Close the rear of a drone's motor nacelle, ahead of its pusher propeller. All distances run aft from the nacelle's rear face, along the motor's axis.

The nacelle is round there, 64 mm outside. Two lugs on it, left and right, reach 9 mm aft within a 61.4 mm circle; each has a 1.8 mm pilot hole, 5 mm aft, for a 2.2 mm tapping screw. The spinning motor is 42 mm across as far as 19 mm, narrows to 32 mm at 24 mm, and goes on as a 14 mm collar. The propeller hub, a bar 15 mm wide, turns with its front face at 34 mm, at up to 9,500 rpm.

Cooling air enters the nacelle through 360 mm² and has to leave here. The part must come off aft once the propeller is removed. It carries only air load. The quantity is 60 a year.

With only air load to carry, a thin shell is enough: PA12, powder printed, 1.2 mm thick. It is a body of revolution.

The first 11 mm are straight and 64 mm across, level with the nacelle. The inside is 61.6 mm there, which slides over the lugs with 0.1 mm all round. Two 2.5 mm holes, 5 mm from the front edge, take the tapping screws from the sides.

Behind that the outline curves in to 36 mm across at a length of 31 mm, so the flow closes in toward the hub. The end stays 3 mm clear of the hub's face. Inside there is about 8 mm round the widest part of the spinning motor, and 6 mm between its rear shoulder and the mouth's inner edge.

The air leaves between the rear edge and the 14 mm collar: π × (17.7² − 7²) = 830 mm². The hub's bar hides about 360 mm² of that, and the 470 mm² left are still more than the inlet. The mouth is wider than the collar, so with the propeller off the cowl draws straight aft.

The model, in FreeCAD:

```python
"""Motor cowl."""

import math
import FreeCAD as App
import Part
from FreeCAD import Vector

POD_WALL = 1.2
COWL_X = 657
COWL_SCREW_X = 662
COWL = [(0, 32), (11, 32), (21, 30), (28, 25), (31, 18)]  # along, radius
Y = Vector(0, 1, 0)


def peg(start, way, d, length):
    return Part.makeCylinder(d / 2, length, start, way)


def side_edges(side):
    line = Part.LineSegment(side[0], side[1])
    spline = Part.BSplineCurve()
    spline.interpolate(
        Points=side[1:],
        InitialTangent=Vector(0, 0, 1),
        FinalTangent=Vector(-0.96, 0, 0.27),
    )
    return [line.toShape(), spline.toShape()]


outside = [Vector(r, 0, x) for x, r in COWL]
inside = [
    Vector(r - POD_WALL * math.cos(a), 0, x - POD_WALL * math.sin(a))
    for (x, r), a in zip(COWL, (0, 0, 0.4, 0.95, 1.3))
]
base = Part.LineSegment(outside[0], inside[0]).toShape()
rim = Part.LineSegment(outside[-1], inside[-1]).toShape()
profile = Part.Wire(side_edges(outside) + [rim] + side_edges(inside)[::-1] + [base])

cowl = Part.Face(profile).revolve(Vector(0, 0, 0), Vector(0, 0, 1), 360)
cowl = cowl.cut(peg(Vector(0, -40, COWL_SCREW_X - COWL_X), Y, 2.5, 80))

result = cowl
Part.show(result)
```
